This piece links a flange's sealing ring to an edge-welded bellows in an ultra-high-vacuum coupling. We'll need 200 a year.

Heights are from the flange's mating face. The ring's back is at 8.5 mm, its bore is 68 mm, and your piece butts on it, welded from inside. It passes through the flange's 70 mm bore; the flange's back is at 17.5 mm. M8 nuts on a 92.2 mm circle sit behind the flange, with bolt tips reaching 27.5 mm, and an open spanner must reach them.

The bellows starts at 34.5 mm. It is 90 mm outside and 65 mm inside, of rippled 0.15 mm foil, and its end diaphragm is fused to your piece round the rim. No foil edge may stand in the bore.

There is vacuum inside and 1 bar outside, the bellows pushes with up to 100 N, and bakeout is at 200 C.

A tube with an end plate, 26 mm long overall, does the job. I turn it in one piece, so the only vacuum seams are the two at its ends. The blank is a forged ring of electroslag-remelted 316L: ordinary bar has slag stringers along its length, which can leak straight through the plate and its thin lip.

The tube is 69.9 mm outside, a slip fit in the flange, and 65 mm inside, flush with the foil. The plate is 3 mm thick, so its back lies at 31.5 mm and leaves 14 mm behind the flange for nut and spanner. A bevel 2 mm wide and 1 mm high on its back edge adds room at the bolt tips. 

The rim has to melt together with 0.15 mm foil, and a solid rim would draw the heat away. A groove 0.6 mm wide and deep leaves a lip 0.4 mm thick. The end diaphragm rests on a land 1.5 mm wide. Inside that the plate is cut back 0.5 mm to clear the ripples.

The part in FreeCAD (millimetres):

```python
"""Neck. z = 0 is its end on the sealing ring, 8.5 mm above the flange's mating face; z rises towards the bellows."""

import math

import FreeCAD as App
import Part
from FreeCAD import Vector

LENGTH = 110  # of the whole coupling, with the bellows in its middle
SHOULDER = 8.5  # from the flange's mating face to the sealing ring's back, which the neck butts against
EDGE = 0.3
NECK_D, NECK_BORE, NECK_FLARE = 70, 65, 2
NECK_PLAY, NECK_FILLET = 0.1, 1
PLATE_T, BEVEL_W, BEVEL_H = 3, 2, 1
LIP_T, RELIEF_W, RELIEF_DEPTH = 0.4, 0.6, 0.6  # a groove in the plate's rim leaves the lip that is fused with the end diaphragm
LAND_W, LAND_H = 1.5, 0.5  # the end diaphragm lies on this land, its ripples clear of the plate
BELLOWS_D = 90
BELLOWS_L = 41
BELLOWS_Z = (LENGTH - BELLOWS_L) / 2
NECK_L = BELLOWS_Z - SHOULDER

tube, rim, back = (NECK_D - NECK_PLAY) / 2, BELLOWS_D / 2, NECK_L - PLATE_T
bore, lip, land = NECK_BORE / 2, NECK_L - LIP_T, NECK_L - LAND_H

# half section in the XZ plane: from the fillet out along the plate's back, round the rim, in to the bore and back along the tube's outside
inner = [
    Vector(tube + NECK_FILLET, 0, back),
    Vector(rim - BEVEL_W, 0, back),
    Vector(rim, 0, back + BEVEL_H),
    Vector(rim, 0, lip - RELIEF_W),
    Vector(rim - RELIEF_DEPTH, 0, lip - RELIEF_W),
    Vector(rim - RELIEF_DEPTH, 0, lip),
    Vector(rim, 0, lip),
    Vector(rim, 0, NECK_L),
    Vector(rim - LAND_W, 0, NECK_L),
    Vector(rim - LAND_W, 0, land),
    Vector(bore + NECK_FLARE, 0, land),
    Vector(bore, 0, land - NECK_FLARE),
    Vector(bore, 0, 0),
    Vector(tube - EDGE, 0, 0),
    Vector(tube, 0, EDGE),
    Vector(tube, 0, back - NECK_FILLET),
]
bulge = NECK_FILLET * (1 - math.sqrt(0.5))
fillet = Part.Arc(inner[-1], Vector(tube + bulge, 0, back - bulge), inner[0]).toShape()
section = Part.Face(Part.Wire(Part.makePolygon(inner).Edges + [fillet]))
neck = section.revolve(Vector(0, 0, 0), Vector(0, 0, 1), 360)

result = neck
Part.show(result)
```
